A dispensing robot's table slides on this bed, which lies in a trough 150 mm wide at the floor and 152.4 at the deck, 34 above it; M5 screws hold it at ±100 and ±210 along, ±64 across, with 6 mm pins at ±175, 64, the one at +175 a diamond pin that holds only across (from mid-length, heights from the floor). It carries two 15 mm rails, 474 long, at ±48, undersides at 22, M3 at 40 pitch; a motor from below at +220.5 (flange at 0, pilot 38.1, M5 on a 47.14 square); at height 8 an idler bracket at -220.5 (M4 at ±17, 9.8 mm tongue sliding 7 in, 2.25 out), a belt anchor at -245 (M4 at ±13) and a home switch (M3 at 163 and 181, -19.5 across, its lead going down through the floor at 150); and end caps at ±250 (M4 at ±39, height 12), which hold a cover 157 wide over the bed. Guide blocks press or lift with up to 350 N each, the slide passes at 38, or 43 beyond ±68, glue drips, and 300 are needed yearly.

Nearly everything here runs the full length, so I extrude it in 6063-T6; 300 beds use 150 m of section a year, enough to carry a die. Two ridges lift the rails to 22 mm, and a 1.5 mm shoulder on each gives the rail an edge to be pushed against. Both seats and all the holes in the web are milled in one set-up, which keeps the rails parallel to each other and to the pins.

The rails' M3 x 12 screws reach 6.5 mm into 8 mm of thread in solid ridge. Between the ridges a channel 68 mm wide takes the belt, idler and switch. The web is 8 mm thick, so the motor's M5 screws thread straight into it. The narrow channels outside the ridges hold the eight screws to the trough.

The side walls end at 42 mm, 1 mm under the slide. A lip on each reaches out to 78.5 mm, past the trough's edge, so drips land on the deck and not beside the bed.

The model, in FreeCAD:

```python
"""Y bed. The origin is at mid-length on top of the web, 8 above the trough's floor; x runs toward the motor."""

import math
import FreeCAD as App
import Part
from FreeCAD import Vector

STROKE = 380
DECK = 157
TROUGH_FLOOR = 123
AXIS_L = 500
WEB_T = 8
SEAT = 14
RAIL_L = 474
RAIL_PITCH = 40
RAIL_W = 15
Y_RAILS = (-48, 48)
MOTOR_BOLTS = 47.14
MOTOR_PILOT = 38.1
PULLEY_X = 220.5
IDLER_SCREW_Y = 17
ANCHOR_X = -245
ANCHOR_SCREW_Y = 13
IDLER_IN, IDLER_OUT = 7, 2.25  # the idler slides in so far that the belt passes its flange, and out to take up stretch
SENSOR_Y, SENSOR_BACK, SENSOR_SCREWS = -19.5, 18, (-9, 9)
Y_WEB = TROUGH_FLOOR + WEB_T
Y_HALF = 78.5
BED_LIP = DECK - Y_WEB + 1.2
BED_TOP = 34
BED_SCREWS = [(x, y) for x in (-210, -100, 100, 210) for y in (-64, 64)]
BED_DOWELS, Y_CAP_SCREWS = [(-175, 64), (175, 64)], [(-39, 4), (39, 4)]
PITCH = {3: 0.5, 4: 0.7, 5: 0.8}
CLEAR = {5: 5.5}
DOWEL_D = 6
DOWEL_FREE = DOWEL_D + 0.02
UP = (0, 0, 1)


def span(size, middle=0):
    return middle - size / 2, middle + size / 2


def grid(dx, dy, at=(0, 0)):
    return [(x, y) for x in span(dx, at[0]) for y in span(dy, at[1])]


def level(points, z):
    return [(x, y, z) for x, y in points]


def block(x, y, z, r):
    """A block between three pairs of coordinates, its upright edges rounded to r."""
    solid = Part.makeBox(x[1] - x[0], y[1] - y[0], z[1] - z[0], Vector(x[0], y[0], z[0]))
    upright = [e for e in solid.Edges if e.BoundBox.ZLength > (z[1] - z[0]) / 2]
    return solid.makeFillet(r, upright)


def holes(shape, points, way, *steps):
    """Holes of (diameter, depth) steps, whose mouths look along way."""
    for d, depth in steps:
        shape = shape.cut([Part.makeCylinder(d / 2, depth, Vector(*p), -Vector(*way)) for p in points])
    return shape


def tapped(shape, points, way, d, depth, through=False):
    return holes(shape, points, way, (d, depth), *([] if through else [(d - PITCH[d], depth + 3 * PITCH[d])]))


def outline(x, *points):
    """A face across x through square corners (y, z) or (y, z, radius)."""
    corners = [Vector(x, p[0], p[1]) for p in points]
    ends, arcs = [], []
    for i, p in enumerate(points):
        r = p[2] if len(p) == 3 else 0
        corner = corners[i]
        back = (corners[i - 1] - corner).normalize()
        ahead = (corners[(i + 1) % len(corners)] - corner).normalize()
        start, end = corner + back * r, corner + ahead * r
        middle = corner + (back + ahead) * (r * (1 - math.sqrt(0.5)))
        ends.append((start, end))
        arcs.append(Part.Arc(start, middle, end).toShape() if r else None)
    edges = []
    for i, arc in enumerate(arcs):
        edges.append(Part.LineSegment(ends[i - 1][1], ends[i][0]).toShape())
        if arc:
            edges.append(arc)
    return Part.Face(Part.Wire(edges))


def both_sides(*points):
    """The corners of a right half, followed by their mirror images."""
    return [*points, *((-p[0], *p[1:]) for p in points[::-1])]


def rail_holes(length, rails):
    count = int((length - 12) // RAIL_PITCH) + 1
    return [((k - (count - 1) / 2) * RAIL_PITCH, y) for y in rails for k in range(count)]


# Where the parts of the belt drive lie on its web
motor, idler, sensor = (PULLEY_X, 0), (-PULLEY_X, 0), (STROKE / 2 - SENSOR_BACK, SENSOR_Y)
lead_hole = (sensor[0] - 22, SENSOR_Y)
rail_screws, motor_screws = rail_holes(RAIL_L, Y_RAILS), grid(MOTOR_BOLTS, MOTOR_BOLTS, motor)
idler_screws = [(idler[0], y) for y in (-IDLER_SCREW_Y, IDLER_SCREW_Y)]
sensor_screws = [(sensor[0] + x, SENSOR_Y) for x in SENSOR_SCREWS]
ANCHOR_SCREWS = [(ANCHOR_X, -ANCHOR_SCREW_Y), (ANCHOR_X, ANCHOR_SCREW_Y)]


def drive_seats(bed):
    """The holes in a bed for rails, motor, idler and home switch."""
    bed = tapped(bed, level(rail_screws, SEAT), UP, 3, 8)
    bed = holes(bed, [(*motor, 0)], UP, (MOTOR_PILOT + 0.1, WEB_T))
    bed = tapped(bed, level(motor_screws, 0), UP, 5, WEB_T, through=True)
    bed = tapped(bed, level(idler_screws + ANCHOR_SCREWS, 0), UP, 4, WEB_T, through=True)
    bed = tapped(bed, level(sensor_screws, 0), UP, 3, WEB_T, through=True)
    bed = holes(bed, [(*lead_hole, 0)], UP, (7, WEB_T))
    return bed.cut(block((idler[0] - 6.5 - IDLER_OUT, idler[0] + 6.5 + IDLER_IN), span(10, idler[1]), (-WEB_T, 0), 3.5))  # guides the idler bracket's tongue


def rail_bed():
    """Corners of a rail seat's channel side: a shoulder that the rail is pushed against."""
    edge = Y_RAILS[-1] - RAIL_W / 2
    return [(edge, SEAT), (edge, SEAT + 1.5)]


def y_bed_section(x):
    step = BED_LIP
    return outline(x, *both_sides((74, -WEB_T, 0.5), (74, step, 0.5), (Y_HALF, step), (Y_HALF, step + 3), (Y_HALF - 1, step + 3), (Y_HALF - 1, step + 5), (Y_HALF, step + 5), (Y_HALF, BED_TOP),
                                  (70, BED_TOP), (70, 0, 0.5), (58, 0, 0.5), (58, SEAT), *rail_bed(), (34, SEAT + 1.5), (34, 0, 2)))


bed = y_bed_section(-AXIS_L / 2).extrude(Vector(AXIS_L, 0, 0))
bed = drive_seats(bed)
bed = holes(bed, level(BED_SCREWS, 0), UP, (CLEAR[5], WEB_T))
bed = holes(bed, level(BED_DOWELS, 0), UP, (DOWEL_FREE, WEB_T))
for s in (-1, 1):
    bed = tapped(bed, [(s * AXIS_L / 2, *p) for p in Y_CAP_SCREWS], (s, 0, 0), 4, 12)

result = bed
Part.show(result)
```
